We need the fixed contact of a 1250 A changeover switch: one above and one below each rotor. Sizes count outward from the rotor's axis and sideways from the pole's middle.

Four pairs of 4 mm copper blades reach out to 55 mm. Their inner faces lie 4 and 18 mm to each side, and springs press them toward the middle. They swing in across the terminal's thickness, and up to 7° too far before they settle.

The housing's slot is 50 mm wide and 15.4 mm at its narrowest. Keys up to 5.8 mm wide and 3 mm high reach in from both sides at 67 mm. Copper bars 50 mm wide lap the terminal from 104 mm outward. Depending on the place, their M12 bolt or a cable lug's stands at 122, 125 or 133 mm. Where a cable lug takes the bars' place, an M4 sensing screw sits at 105 mm.

A fault peaks at 52 kA, with the next pole 80 mm away. Yearly need: 4,800.

The terminal must carry 1250 A from bolted bars into eight moving blades, and stay put in a fault. At 52 kA, neighbours push each other with 2e-7 x 52,000² / 0.08 = 6.8 kN per metre.

It is sawn from 50 x 15 mm copper bar, which fills the housing's slot, then milled and silver plated for the contacts. Three tongues, each 8 mm wide, give the blades their faces at 4 and 18 mm. The 6 mm gaps between them leave a 4 mm blade 2 mm of room. With their ramps taken off, the tongues have 348 mm², or 3.6 A/mm². They start at 46 mm, so the blades overlap them by 9 mm, and the gaps end at 60 mm, clear of the tips.

Ramps 3 mm long and 1 mm deep lift the blades on. Both edges have them, because a blade that swings too far must climb back from the other side.

Notches 6 mm wide take the keys. One 13.5 mm slot serves all three bolt positions, so every place takes the same terminal.

The part in build123d (millimetres):

```python
"""Terminal. Lies flat, y from the rotor's axis: three contact tongues, two notches for the keys, an M12 slot and an M4 thread."""

from build123d import *

BOTH = (1, -1)
CLEAR = {3: 3.4, 4: 4.5, 5: 5.5, 6: 6.6, 8: 9, 10: 11, 12: 13.5}
TERMINAL_T, TERMINAL_END, TERMINAL_SENSE = 15, 150, 105
BRIDGE_HOLE = 122
TERMINAL_LUG = 133
TONGUE_W, TONGUE_PITCH = 8, 14
CONTACT_FACES = (TONGUE_W / 2, TONGUE_PITCH + TONGUE_W / 2)
TONGUE_TIP, TONGUE_ROOT, TONGUE_FILLET = 46, 60, 2  # the blades touch 21 degrees before shut, at 1.6 m/s, and part there at 2.2
LEAD_IN = (1, 3)
KEY_AT, KEY_W, KEY_H = 67, 6, 3  # the terminal's notches; its solid seat from there outward bears 80 MPa at 52 kA peak
BAR_W = 50


def oblong(x0, x1, y0, y1, radius=0):
    with BuildSketch() as shape:
        with Locations(((x0 + x1) / 2, (y0 + y1) / 2)):
            Rectangle(abs(x1 - x0), abs(y1 - y0))
        if radius:
            fillet(shape.vertices(), radius)
    return shape.sketch


def disc(diameter, at=(0, 0)):
    with BuildSketch() as shape:
        with Locations(at):
            Circle(diameter / 2)
    return shape.sketch


def cut(shapes):
    add(shapes, mode=Mode.SUBTRACT)


(inner, outer), (rise, run) = CONTACT_FACES, LEAD_IN
with BuildPart() as terminal:
    with BuildSketch():
        add(oblong(-BAR_W / 2, BAR_W / 2, TONGUE_TIP, TERMINAL_END))
        for s in BOTH:
            cut(oblong(s * inner, s * (outer - TONGUE_W), 0, TONGUE_ROOT, TONGUE_FILLET))
            cut(oblong(s * outer, s * BAR_W, 0, TONGUE_ROOT, TONGUE_FILLET))
            cut(oblong(s * (BAR_W / 2 - KEY_H), s * BAR_W, KEY_AT - KEY_W / 2, KEY_AT + KEY_W / 2))
        SlotCenterPoint((0, (BRIDGE_HOLE + TERMINAL_LUG) / 2), (0, TERMINAL_LUG), CLEAR[12], mode=Mode.SUBTRACT)
        cut(disc(4, (0, TERMINAL_SENSE)))
    extrude(amount=TERMINAL_T / 2, both=True)
    with BuildSketch(Plane.XZ):  # lead-ins for the blades
        with Locations(*[(a * x, b * TERMINAL_T / 2) for x in (inner, outer) for a in BOTH for b in BOTH]):
            Polygon((rise, 0), (0, run), (-rise, 0), (0, -run))
    extrude(amount=TONGUE_FILLET + 1 - TONGUE_ROOT, mode=Mode.SUBTRACT)

result = terminal.part
```
